- Joins a scrubbing brush to its motor shaft. Site staff must change the brush by hand, from below, without tools.
- Datum: the brush's top face, on the shaft's axis, heights upward.
- Shaft: 15 mm with a 5 mm key, from −1 up to a shoulder at +28. M6 thread in its lower end, with a washer 22 × 3 and a cap screw.
- Brush, 0.8 kg: centre hole 40.4 mm. A steel ring lies flush in its top, 52 to 94 mm across, with three 8.6 mm holes at 38 mm radius.
- Water falls into a trough in the brush at 65 mm radius; its inner edge is at 53 mm. Keep it open.
- Torque 5 N m, peak 12 N m, at 250 rpm.
- Water, detergent and grit.
- 2,000 a year.

The brush has to centre itself, take torque and hang on without a tool, so I give each job its own feature. A 40 mm spigot finds the centre hole. Three 8 mm steel pins drive: at 12 N m each takes 12,000 / 38 / 3 = 105 N. Three 15 mm magnets between them hold the steel ring, and a pull by hand frees it.

The flange is 100 mm across, which stays inside the trough's edge. It is 11 mm thick because of the magnets. Their pockets are 5.1 mm deep and the drill's point goes 4.6 mm further, which leaves 1.3 mm of metal.

Above the flange a 36 mm boss runs up to the shaft's shoulder, so the key bears over its full length. Below, a 24 mm recess in the spigot takes the washer and most of the screw's head. It is turned from 6061 bar, drilled in a jig and broached for the key. How the bare metal stands detergent is to be tested.

The part in CadQuery (millimetres):

```python
"""Brush hub. Heights count from the floor: the brush's top face, the brief's datum, lies at z = 52."""

import cadquery as cq

HUB_Z, HUB_T, HUB_TOP, HUB_FLOOR, SHAFT_D, SHAFT_KEY = 52, 11, 80, 50, 15, (5, 5, 20)
DRIVE_PIN_SEAT = 8.03  # the pins are bonded in
MAGNET_POCKET, HUB_KEYWAY = (15.25, 5.1), 9.8


def drilled(d, depth):
    """Blind hole that ends in the drill's point."""
    end = depth + 0.3 * d
    return (
        cq.Workplane("XZ")
        .polyline([(0, 0), (d / 2, 0), (d / 2, depth), (0.005, end), (0, end)])
        .close()
        .revolve(360, (0, 0), (0, 1))
        .val()
    )


bore, top = SHAFT_D / 2 + 0.01, HUB_Z + HUB_T
hub = (
    cq.Workplane("XZ")
    .polyline([
        (bore, HUB_FLOOR), (12, HUB_FLOOR), (12, 42), (19, 42), (20, 43), (20, HUB_Z),
        (49.5, HUB_Z), (50, HUB_Z + 0.5), (50, top - 1), (49, top), (18, top),
        (18, HUB_TOP - 1), (17, HUB_TOP), (bore + 0.5, HUB_TOP), (bore, HUB_TOP - 0.5),
    ])
    .close()
    .revolve(360, (0, 0), (0, 1))
)

keyway = cq.Workplane("XY", origin=(0, 0, HUB_FLOOR)).box(
    HUB_KEYWAY, SHAFT_KEY[0], HUB_TOP - HUB_FLOOR, centered=(False, True, False)
)
drive_pins = (
    cq.Workplane("XY", origin=(0, 0, HUB_Z))
    .polarArray(38, 0, 360, 3)
    .circle(DRIVE_PIN_SEAT / 2)
    .extrude(HUB_T)
)
pocket = drilled(*MAGNET_POCKET)
magnets = (
    cq.Workplane("XY", origin=(0, 0, HUB_Z))
    .polarArray(36, 60, 360, 3)
    .eachpoint(lambda loc: pocket.moved(loc), True)
)

result = hub.cut(keyway).cut(drive_pins).cut(magnets)
```
